When the power fails, a pin with a 10 mm head rises beside a robot's motor shaft, its centre 45 mm from the axis, and must catch something that turns with the shaft. That something is this part. It sits loosely on a 25 mm journal, pressed by a 420 N wave spring (25.4 to 33.4 mm across) against a collar face of 25 to 33.6 mm, and it slips between them at 1.4 to 1.7 N m. The raised head reaches 2 mm above the collar face. The shaft may turn 100° at most before it is caught. A fixed wall stands 43 mm from the axis. A stop from 3,030 rpm is estimated to strike with 900 N. We need 18,000 a year.

Four arms catch the pin within 90°, and more would add inertia to the blow. They reach 42 mm from the axis, which puts them 2 mm over the pin's head and 1 mm clear of the wall.

Each arm tapers from 8 mm at the hub to 2.4 mm at the tip, so it springs along its whole length. At 900 N the stress 30 mm out is 900×11/(1.5×5.2²/6) = 1,460 MPa, and it stays near that for most of the arm. The steel must therefore be hardened to a higher yield than this, and the stop needs testing. Radii of 4 mm ease the roots.

At 1.5 mm thick, the star lies within the raised head's 2 mm. The 25.2 mm bore lets it slip on the journal, and the hub covers both friction faces. A flat shape in one thickness is blanked from soft spring-steel strip by a compound die, deburred, then hardened to about 50 HRC and tempered clamped flat. Strip already that hard would wear the die fast and leave fine cracks in the arms' edges, where the bending stress is highest.

The model, in build123d:

```python
"""Large brake star."""

import math
from build123d import *

RATIO = 101
EFFICIENCY = 0.72
RING_STRETCH = 0.4
LEAD = 0.5
LIP_R = 46
CLAMP_R = 56.5
WEAR_T = 1
SHIELD_T = 4
PILOT = 1.5
BOARD_T = 1.6
PLATE_T = 1.5
LOW_POST = 18
MID_POST = 6
TOP_POST = 10
STAR_T, STAR_ARMS, STAR_TIP, STAR_LIFT, SHIM_T = 1.5, 4, 2.4, 0.6, 0.5
READER_T = 0.9
READER_OUT = 0.5  # the motor's reader lies outside its ring's rim, where the field turns in the chip's plane: 33 mT radial, 39 tangential
TRACK_SPACING = 3.6  # iC-MU and iC-MU150 have two rows of Hall sensors so far apart, one to each side of the chip's centre: the outer reads the master track, the inner the nonius track
NONIUS_GAP = 0.4
POLE_RING_T = 3
NONIUS_T = 1.3
MAIN_WIRES = 6
MAIN_PINS = ["BUS_A", *["+48V"] * MAIN_WIRES, "BUS_B", *["GND"] * MAIN_WIRES]


class Size:
    """Sizes of one robot joint, with heights from the joint's own origin. The star itself is drawn about the shaft's axis, its face on the collar at z = 0."""

    def __init__(s, **sizes):
        vars(s).update(sizes)
        s.mouth = s.ring_w / 2 + WEAR_T - s.seam
        s.gear_seat = s.gear_face + s.gear_l
        s.bolt_face = s.gear_seat - s.brim_t - s.race_w
        s.seal_top = s.floor - 2
        s.shield_top = s.deck + SHIELD_T
        s.rear_bearing = s.shield_top - PILOT - s.bearing_w
        s.front_bearing = s.gear_face - s.bearing_w
        s.axle_foot = s.hub_end + 1
        s.bush_r = s.axle_bore_r - 0.5
        s.star = s.shield_top + STAR_LIFT
        s.shim = s.star + STAR_T + s.wave_h
        s.clip = s.shim + SHIM_T
        s.shaft_end = s.clip + s.clip_t + 3.5
        s.tail = s.shaft_end + 0.7
        s.board = s.shield_top + LOW_POST
        s.pole_ring = s.board - READER_T - s.reader_gap - POLE_RING_T
        s.reader = polar(s.pole_r + READER_OUT, s.reader_angle)
        s.nonius = s.board - READER_T - NONIUS_GAP - NONIUS_T
        s.master_track_r = s.pole_pairs * s.pole_length / math.pi  # the reader's pole length holds on this track
        s.nonius_track_r = s.master_track_r - TRACK_SPACING
        s.between_tracks = round(s.master_track_r - TRACK_SPACING / 2, 1)  # radius of the reader's centre, and of the middle of the disc's face
        s.axle_top = s.board + BOARD_T + 3.8
        s.shaft_screws, s.axle_screws = s.shaft_end - 1.4, s.board + BOARD_T + 2
        s.peg_top = s.board - LEAD
        s.pegs = [polar(s.star_r + 3.7, way * s.peg_angle) for way in (1, -1)]
        s.plate = s.board + BOARD_T + MID_POST
        s.cap_floor = s.plate + PLATE_T + TOP_POST
        s.rated = min(s.average, math.floor(s.torque * RATIO * EFFICIENCY))  # what the gear bears and the motor gives without end
        s.posts = [polar(s.post_r, a) for a in s.post_angles]
        s.pin = polar(s.pin_r, s.pin_angle)
        s.rim = Plane((0, 0, s.rim_z), x_dir=(1, 0, tan(s.rim_slope)), z_dir=(-tan(s.rim_slope), 0, 1))


def tan(degrees):
    return math.tan(math.radians(degrees))


def polar(r, degrees):
    return r * math.cos(math.radians(degrees)), r * math.sin(math.radians(degrees))


LARGE = Size(
    name="Large", r=58, port_r=57.5, blend=3, seam=66, ring_w=12, ring_r=58, ring_bore_r=CLAMP_R - RING_STRETCH,
    rim_z=44.5, rim_slope=17, crown=73, cap_taper=3.5, cap_round=10, cap_boss=4.5, cap_screw=12,
    post_r=48, post_angles=(45, 135, 225, 315),
    gear=25, gear_r=55, gear_face=-52, gear_l=33, brim_t=3, brim_r=46, race_w=17, roller_d=5, rollers=36,  # gear unit
    spline_r=42, spline_w=11, pitch_r=32, cam_bore_r=14, ball_d=5, average=108, torque=1.5, amps=10, peak=150,
    m=4, bolts=12, bolt_start=0, bolt_r=51, bolt_l=30, out_bolt_r=37, out_bolt_l=25,
    flange_r=LIP_R, flange_t=6, hub_r=23, hub_end=-68, axle_r=10, axle_bore_r=8.5,  # output flange
    room_r=54.3, floor=-12, floor_t=4, sleeve_r=42, deck=21, seal_r=21, seal_w=7, seal_hub_r=25,  # housing
    motor_r=38, motor_bore_r=27.5, rotor_bore_r=21, stack_z=-6, stack=20, overhang=1, coil=4.5, coil_rim=2,  # motor
    journal_r=12.5, bearing_r=18.5, bearing_w=7, inner_ring_r=14.4, land_r=16, shaft_bore_r=10.5, bearing="6805", preload_t=0.5, preload_free=4.1,
    star_r=42, star_hub_r=18, arm_w=8, pin_r=45, pin_angle=180, clip_t=1.2, clip_r=11.95, clip_slot=1.3,  # brake
    wave_w=4, wave_t=0.5, wave_turns=3, wave_h=2, wave_free=3.3, shim_r=17.5,  # its clutch is set to slip at 1.4 to 1.7 N m
    tail_bearing="6704", tail_r=13.5, pole_pairs=64, pole_length=1.28, nonius_reader="iC-MU", bits=20, peg_angle=30,  # output's encoder
    pole_bore_r=33.5, pole_r=37.5, reader_gap=2.6, reader_angle=90,  # motor's encoder
    board_r=52, board_flat=43, eye_r=14, plate_r=52.5, bay_x=11, bay_w=60,  # electronics
    sockets={"J1": (31, -6.5, 0), "J2": (31, 14.5, 0), "J3": (24.5, -25, 180), "J4": (20, 24, 90)}, pad=(-4, -33, 28, 16),
    bus={"J1": [*["+48V"] * MAIN_WIRES, "BUS_A", "FUSED", *["GND"] * MAIN_WIRES, "BUS_B", "FUSED"], "J2": MAIN_PINS}, fuse=6.3,
    tab=-2, wire_gap=(48, 13), loop=22, clip_z=45, clip_bore=5, phases="WWVVUU", phase_wire="AWG18 PTFE", leads={"tie": 41, "motor": 96, "brake": 85, "clip": 33},  # wiring
)


def section(points, plane=Plane.XZ):
    """A closed outline through (x, y) points of the plane; a third number rounds that corner."""
    with BuildSketch(plane) as sketch:
        with BuildLine():
            Polyline(*[p[:2] for p in points], close=True)
        make_face()
        for p in points:
            if len(p) == 3:
                fillet(sketch.vertices().sort_by_distance((p[0], p[1], 0))[0], p[2])
    return sketch.sketch


def star_outline(s):
    """Four light, tapered arms, which spring when they strike the pin; corners carry their radii."""
    arm = [(s.star_hub_r, -s.arm_w / 2, 4), (s.star_r, -STAR_TIP / 2, 0.8), (s.star_r, STAR_TIP / 2, 0.8), (s.star_hub_r, s.arm_w / 2, 4), (*polar(s.star_hub_r + 0.8, 180 / STAR_ARMS), s.star_hub_r)]
    turn = lambda x, y, a: polar(math.hypot(x, y), math.degrees(math.atan2(y, x)) + a)
    return [(*turn(x, y, 360 * k / STAR_ARMS), r) for k in range(STAR_ARMS) for x, y, r in arm]


s = LARGE

with BuildPart() as star:
    extrude(section(star_outline(s), Plane.XY), amount=STAR_T)
    Hole(s.journal_r + 0.1)

result = star.part
```
